The aft length of a boat's fender collar protects the side against a tender and adds buoyancy when the boat heels. Stations count forward from the transom. It lies against a flat upright wall that begins at the transom, may stand out up to 350 mm, and runs from about 630 mm behind the transom to station 1,650, where the next section begins. The wall offers fixing points at stations 110, 590, 1,070 and 1,550, in two rows 55 mm above and below the collar's middle. Those at 590 hold fast; the others let the collar slide 6 mm each way. It lives in sun, salt water and hard knocks, with temperature swings of about 40 K. The same piece should serve both sides of the boat: ten a year.

A closed hollow body gives fender and float in one. Rotational moulding makes it without a core, and its mould is cheap enough for ten pieces a year. HDPE takes knocks and does not soak up water.

The section is a circle of 380 mm, cut flat where it meets the wall, and it stands out 320 mm. It displaces about 220 l. The wall is 6 mm throughout. The aft end is a dome, so nothing catches on it, and the other edges have radii of 16 and 32 mm, which the powder fills evenly.

Above and below its middle the shape is the same, so turned over it fits the other side.

From the held station, the far fixing is 960 mm away. Over 40 K it moves about 5 mm against the aluminium, within the 6 mm allowed. The fore end stops 6 mm short of the joint for the same reason. Eight 13 mm holes take sealed blind nuts.

The part in build123d (millimetres):

```python
"""Collar aft, as it lies on the port side.

x runs forward from the transom, y to port from the boat's centre line, z up from the collar's middle.
The wall that it lies against is the coaming, with its outer face at y = 1470.
"""

from functools import cache
from math import cos, radians, sin
from build123d import *

HALF_BEAM = 1470
SHOULDER_X, SHOULDER_R, SHOULDER_A = 3700, 2680, 45  # the bow in plan
NOSE_R = (HALF_BEAM - SHOULDER_R) / cos(radians(SHOULDER_A)) + SHOULDER_R
NOSE_X = SHOULDER_X + (SHOULDER_R - NOSE_R) * sin(radians(SHOULDER_A))
COLLAR_R = 190
COLLAR_FLAT = 130
COLLAR_WALL = 6
COLLAR_AFT, COLLAR_BUTT, COLLAR_GAP, COLLAR_EDGE = -630, 1650, 6, 16
COLLAR_BOLTS_AFT, COLLAR_BOLTS_MID, COLLAR_ROWS = range(110, 1600, 480), range(1750, 3600, 450), (-55, 55)
COLLAR_BOLTS_SHOULDER, COLLAR_BOLTS_NOSE = (4, 22.5, 41), (-34, 0, 34)  # degrees
INSERT_D = 13
INSERT_FLANGE = 1.5
PIECES = {}


def piece(name, **entry):
    def register(make):
        PIECES[name] = entry
        make = cache(make)
        make.piece = name
        return make
    return register


def made(name, material, finish, **more):
    return piece(name, folder=name.lower().replace(" ", "_"), material=material, finish=finish, **more)


def polar(r, angle, about=(0, 0)):
    return about[0] + r * cos(radians(angle)), about[1] + r * sin(radians(angle))


def grid(us, vs):
    return [(u, v) for u in us for v in vs]


def outline(points):
    """A face from its corners, (u, v) or (u, v, radius)."""
    with BuildSketch() as shape:
        Polygon(*[p[:2] for p in points], align=None)
        for u, v, r in (p for p in points if len(p) > 2 and p[2]):
            fillet(shape.vertices().sort_by_distance((u, v, 0))[0], r)
    face = shape.sketch.face()
    return face if face.normal_at().Z > 0 else -face


def drills(plane, d, points, depth):
    """Holes that go in from a plane, to be subtracted."""
    with BuildPart() as holes:
        with BuildSketch(plane):
            with Locations(*points):
                Circle(d / 2)
        extrude(amount=-depth)
    return holes.part


def radial(centre, radius, angle, z=0):
    """A plane on the coaming's outer face that looks outboard."""
    return Plane((*polar(radius, angle, centre), z), (0, 0, 1), (*polar(1, angle), 0))


def straight_seats(stations, z=0):
    return [radial((x, 0), HALF_BEAM, 90, z + row) for x, row in grid(stations, COLLAR_ROWS)]


def shoulder_seats(z=0):
    centre = SHOULDER_X, HALF_BEAM - SHOULDER_R
    return [radial(centre, SHOULDER_R, 90 - a, z + row) for a, row in grid(COLLAR_BOLTS_SHOULDER, COLLAR_ROWS)]


def nose_seats(z=0):
    return [radial((NOSE_X, 0), NOSE_R, a, z + row) for a, row in grid(COLLAR_BOLTS_NOSE, COLLAR_ROWS)]


def collar_section(wall):
    """The D section, outboard of the coaming's face at u = 0 and of the inserts' flanges."""
    with BuildSketch() as section:
        with Locations((COLLAR_FLAT, 0)):
            Circle(COLLAR_R - wall)
        split(bisect_by=Plane.YZ.offset(INSERT_FLANGE + wall))
        fillet(section.vertices().group_by(Axis.X)[0], 2 * COLLAR_EDGE - wall)
    return section.sketch


def collar_straight(x0, x1, wall, dome=False):
    r, middle = COLLAR_R - wall, HALF_BEAM + COLLAR_FLAT
    with BuildPart() as body:
        if dome:
            with BuildSketch(Plane.XY):
                add(outline([(x0 + wall, middle), (x1 - COLLAR_GAP - wall, middle), (x1 - COLLAR_GAP - wall, middle + r),
                             (x0 + wall, middle + r, r - 1)]))
            revolve(axis=Axis((0, middle, 0), (1, 0, 0)))
            split(bisect_by=Plane((0, HALF_BEAM + INSERT_FLANGE + wall, 0), z_dir=(0, 1, 0)))
            flat = body.faces().filter_by(Axis.Y)[0]
            fillet(flat.edges().sort_by(Axis.X)[:-1], 2 * COLLAR_EDGE - wall)
        else:
            with BuildSketch(Plane((x0 + COLLAR_GAP + wall, HALF_BEAM, 0), (0, 1, 0), (1, 0, 0))):
                add(collar_section(wall))
            extrude(amount=x1 - x0 - 2 * (COLLAR_GAP + wall), dir=(1, 0, 0))
        fillet([e for end in body.faces().filter_by(Axis.X) if end.area > 100 for e in end.edges()], COLLAR_EDGE - wall)
    return body.part


def collar_curved(centre, radius, a0, a1, wall):
    with BuildPart() as body:
        with BuildSketch(Plane((*polar(radius, a0, centre), 0), (*polar(1, a0), 0), (*polar(1, a0 - 90), 0))):
            add(collar_section(wall))
        revolve(axis=Axis((*centre, 0), (0, 0, 1)), revolution_arc=a1 - a0)
        for angle, way in ((a0, 90), (a1, -90)):
            split(bisect_by=Plane((*centre, 0), z_dir=(*polar(1, angle + way), 0)).offset(COLLAR_GAP + wall))
        fillet([e for end in body.faces().filter_by(GeomType.PLANE) for e in end.edges()], COLLAR_EDGE - wall)
    return body.part


COLLARS = {
    "aft": (lambda wall: collar_straight(COLLAR_AFT, COLLAR_BUTT, wall, dome=True), straight_seats(COLLAR_BOLTS_AFT)),
    "mid": (lambda wall: collar_straight(COLLAR_BUTT, SHOULDER_X, wall), straight_seats(COLLAR_BOLTS_MID)),
    "shoulder": (lambda wall: collar_curved((SHOULDER_X, HALF_BEAM - SHOULDER_R), SHOULDER_R, 90 - SHOULDER_A, 90, wall), shoulder_seats()),
    "nose": (lambda wall: collar_curved((NOSE_X, 0), NOSE_R, SHOULDER_A - 90, 90 - SHOULDER_A, wall), nose_seats()),
}


def collar(which):
    body, seats = COLLARS[which]
    with BuildPart() as float_:
        add(body(0))
        add(body(COLLAR_WALL), mode=Mode.SUBTRACT)
        for seat in seats:
            add(drills(seat.offset(INSERT_FLANGE + COLLAR_WALL + 1), INSERT_D, [(0, 0)], COLLAR_WALL + 2), mode=Mode.SUBTRACT)
    return float_.part


@made("Collar aft", "HDPE", "#33353f plastic")
def make_collar_aft():
    return collar("aft")


result = make_collar_aft()
```
